A shaft 28.6 mm thick rises 203 mm through the floor of a load lock to lift a wafer cassette. A stainless edge-welded bellows surrounds it below the floor, with vacuum inside and room air outside. We need the part that joins the bellows' upper end to the floor.

Taking the floor's underside on the shaft's axis as datum:
- The floor is aluminium, 25.4 mm thick, flat underneath, with a 38 mm hole for the shaft.
- The bellows is 39 mm inside and 59 mm outside. Its upper end lies 13.5 mm down, and it is welded at its outer rim.
- An upright plate stands 62 mm from the axis on one side.

The lock is pumped to 0.2 mbar and vented for every cassette. The bellows must come off the floor for replacement. Vacuum welders are scarce, so make their joint easy. Make 24 a year.

Stainless bellows cannot be welded to an aluminium floor, so the joint is split: a weld on one side of this flange and an O-ring on the other. It is turned from 316L, which welds to the bellows and suits vacuum.

A lip 0.6 mm thick and 1.5 mm high stands on the underside, 59 mm across like the bellows' rim. Being thin, it melts together with the foil; the 12 mm flange itself would draw the heat away.

The floor's face is plain, so the groove is in the flange. It has a mean diameter of 52 mm and is 2.7 mm deep, which squeezes a 3.53 mm cord by 23.5%.

Three M5 screws on a 72 mm circle hold the flange from below. Their 8.5 mm heads clear the bellows by 2.25 mm. The outside diameter of 86 mm leaves 19 mm to the plate. The 39 mm bore matches the bellows and clears the shaft by 5 mm.

CAD program (build123d, mm):

```python
"""Elevator flange."""

from itertools import pairwise
from math import acos, cos, radians, sin, tan
from build123d import *

CORD_S, CORD, CORD_L = 2.62, 3.53, 5.33  # O-ring cords
GROOVE_W, GROOVE_DEPTH = {CORD_S: 3.5, CORD: 4.7, CORD_L: 6.5}, {CORD_S: 2, CORD: 2.7, CORD_L: 4.1}  # 23% squeeze
CLEAR = {4: 4.5, 5: 5.5, 6: 6.6, 8: 9, 10: 11}
LIP_T = 0.6
LIP_H = 1.5
SHELF_Z = -312
LIFT_FLANGE_T = 12
LIFT_PCD = 72
LIFT_SEAL_D = 52
LIFT_FOOT_T = 10
ELEVATOR_BELLOWS = (39, 59, -SHELF_Z - LIFT_FOOT_T - LIFT_FLANGE_T - LIP_H)
CUT = Mode.SUBTRACT


def turn(point, angle):
    c, s = cos(radians(angle)), sin(radians(angle))
    return point[0] * c - point[1] * s, point[0] * s + point[1] * c


def circle_of(d, count, start=0):
    return [turn((d / 2, 0), start + 360 * k / count) for k in range(count)]


def oblong(w, h, r=0, at=(0, 0)):
    return [(at[0] + i * w / 2, at[1] + j * h / 2, r) for i, j in ((-1, -1), (1, -1), (1, 1), (-1, 1))]


def bent_path(points, radii, closed=False):
    """Straights and tangent arcs through corner points; a negative radius is a chamfer of that size."""
    corners = []
    for k, (p, r) in enumerate(zip(points, radii)):
        if not r:
            corners.append((p, None, p))
            continue
        a, b = (points[k - 1] - p).normalized(), (points[(k + 1) % len(points)] - p).normalized()
        half = acos(a.dot(b)) / 2
        if r < 0:
            corners += [(q, None, q) for q in (p - a * r, p - b * r)]
        else:
            corners.append((p + a * (r / tan(half)), p + (a + b).normalized() * (r / sin(half) - r), p + b * (r / tan(half))))
    edges = []
    for this, following in pairwise(corners + corners[:1] if closed else corners):
        if this[1] is not None:
            edges.append(Edge.make_three_point_arc(*this))
        if (following[0] - this[2]).length > 1e-6:
            edges.append(Edge.make_line(this[2], following[0]))
    return Wire(edges)


def outline(points):
    """A closed wire through (u, v) or (u, v, corner radius)."""
    return bent_path([Vector(p[0], p[1]) for p in points], [p[2] if len(p) > 2 else 0 for p in points], closed=True)


def across(axis, at, frame):
    plane = {"x": Plane.YZ.offset(at), "y": Plane.XZ.offset(-at), "z": Plane.XY.offset(at)}[axis]
    plane = Plane(frame * plane.location)
    return plane, -plane.z_dir if axis == "y" else plane.z_dir


def rod(d, start, end, at=((0, 0),), axis="z", mode=Mode.ADD, frame=Location()):
    plane, way = across(axis, start, frame)
    with BuildSketch(plane) as sketch:
        with Locations(*at):
            Circle(d / 2)
    extrude(sketch.sketch, end - start, dir=way, mode=mode)


def drill(d, start, end, at=((0, 0),), axis="z", frame=Location()):
    rod(d, start, end, at, axis, CUT, frame)


def turned(profile, mode=Mode.ADD, frame=Location()):
    """A profile of (radius, z) turned about z."""
    with BuildSketch(Plane(frame * Plane.XZ.location)) as sketch:
        add(Face(outline(profile)))
    revolve(sketch.sketch, Axis.Z.located(frame), mode=mode)


def ring_groove(d, face, into, cord=CORD, frame=Location()):
    """An O-ring's groove of mean diameter d, in the face at that height; into is 1 upward and -1 downward."""
    depth = GROOVE_DEPTH[cord]
    turned(oblong(GROOVE_W[cord], depth, at=(d / 2, face + into * depth / 2)), CUT, frame)


with BuildPart() as part:
    bore, rim, low = ELEVATOR_BELLOWS[0] / 2, ELEVATOR_BELLOWS[1] / 2, -LIFT_FLANGE_T
    turned([(bore, 0, -0.5), (43, 0, -0.5), (43, low, -0.5), (rim, low), (rim, low - LIP_H), (rim - LIP_T, low - LIP_H), (rim - LIP_T, low), (bore, low)])
    ring_groove(LIFT_SEAL_D, 0, -1)
    drill(CLEAR[5], -LIFT_FLANGE_T, 0, circle_of(LIFT_PCD, 3, 60))

result = part.part
```
